This is the turning outer half of a drone's rotor motor. It joins magnets, shaft and propeller. Depths are from the propeller's seat.

- The propeller hub takes four M4 screws on a 23 mm circle.
- The 12 mm shaft is pressed in. Its 15 mm head has its underside 2.5 mm deep, and a spacer bears from below at 6.5 mm.
- The magnet ring, with its own steel back, is 85 mm across, from 11.5 to 33.5 mm deep, and is bonded.
- The fixed windings start 9.5 mm deep and reach 36 mm from the axis. They need cooling air.
- The fixed base, 88 mm across, starts 38.5 mm deep.

Thrust is 150 N, pulling or pushing, torque 6 N m at peak and speed 5,250 rpm. It works in the open, in light rain. Four a drone, 400 a year.

Magnets and shaft must run true to each other, so the magnet seat and the shaft's bore are turned in one chucking. The magnet ring brings its own steel, so the bell can be 6061-T6.

The top is 6.5 mm thick for the propeller's M4 threads. A counterbore sinks the shaft's head, and the 4 mm below it is clamped between head and spacer. Thrust is therefore held both ways, not by the press fit alone. The underside clears the windings by 3 mm.

The skirt is 88 mm across, level with the base, and ends 0.8 mm above it. Its wall is about 1.5 mm round the magnets. At full speed their pull stresses it by roughly 6 MPa.

Six 20 mm vents over the windings let air through and leave 8 mm spokes for the torque.

CAD program (FreeCAD, mm):

```python
"""Motor bell. Z runs along the rotor's axis toward the propeller, whose seat is at Z = 59.5."""

import math
import FreeCAD as App
import Part
from FreeCAD import Vector

LEAD_IN = 0.5
BEARING_BORE = 12
MOTOR_R = 44
STATOR_Z = (27, 47)
BELL_Z = (21.8, 53, 59.5)
PROP_PCD = 23
VENT_R, VENT_D = 28, 20
Z = Vector(0, 0, 1)


def polar(r, degrees):
    return r * math.cos(math.radians(degrees)), r * math.sin(math.radians(degrees))


def circle_of(r, count, start=0):
    return [polar(r, start + k * 360 / count) for k in range(count)]


def level(points, z):
    return [Vector(*p, z) for p in points]


def turn(profile):
    points = [Vector(r, 0, z) for r, z in profile]
    face = Part.Face(Part.makePolygon(points + points[:1]))
    return face.revolve(Vector(0, 0, 0), Z, 360)


def drill(shape, points, way, d, depth):
    return shape.cut([Part.makeCylinder(d / 2, depth, p, way) for p in points])


PROP_BOLTS = circle_of(PROP_PCD / 2, 4, 45)
SHAFT_R = BEARING_BORE / 2 + 0.005
SHAFT_HEAD_Z, SHAFT_HEAD_R = 57, 7.5
BELL_PROFILE = [(43, BELL_Z[0]), (MOTOR_R, BELL_Z[0]), (MOTOR_R, BELL_Z[2] - 1.5), (MOTOR_R - 1.5, BELL_Z[2]), (SHAFT_HEAD_R + 0.1, BELL_Z[2]),
                (SHAFT_HEAD_R + 0.1, SHAFT_HEAD_Z), (SHAFT_R - 0.02, SHAFT_HEAD_Z), (SHAFT_R - 0.02, BELL_Z[1]), (41, BELL_Z[1]), (41, STATOR_Z[1] + 1),
                (42.53, STATOR_Z[1] + 1), (42.53, BELL_Z[0] + LEAD_IN)]

bell = turn(BELL_PROFILE)
bell = drill(bell, level(circle_of(VENT_R, 6, 30), BELL_Z[1]), Z, VENT_D, 10)
bell = drill(bell, level(PROP_BOLTS, BELL_Z[1]), Z, 4, 10)

result = bell
Part.show(result)
```
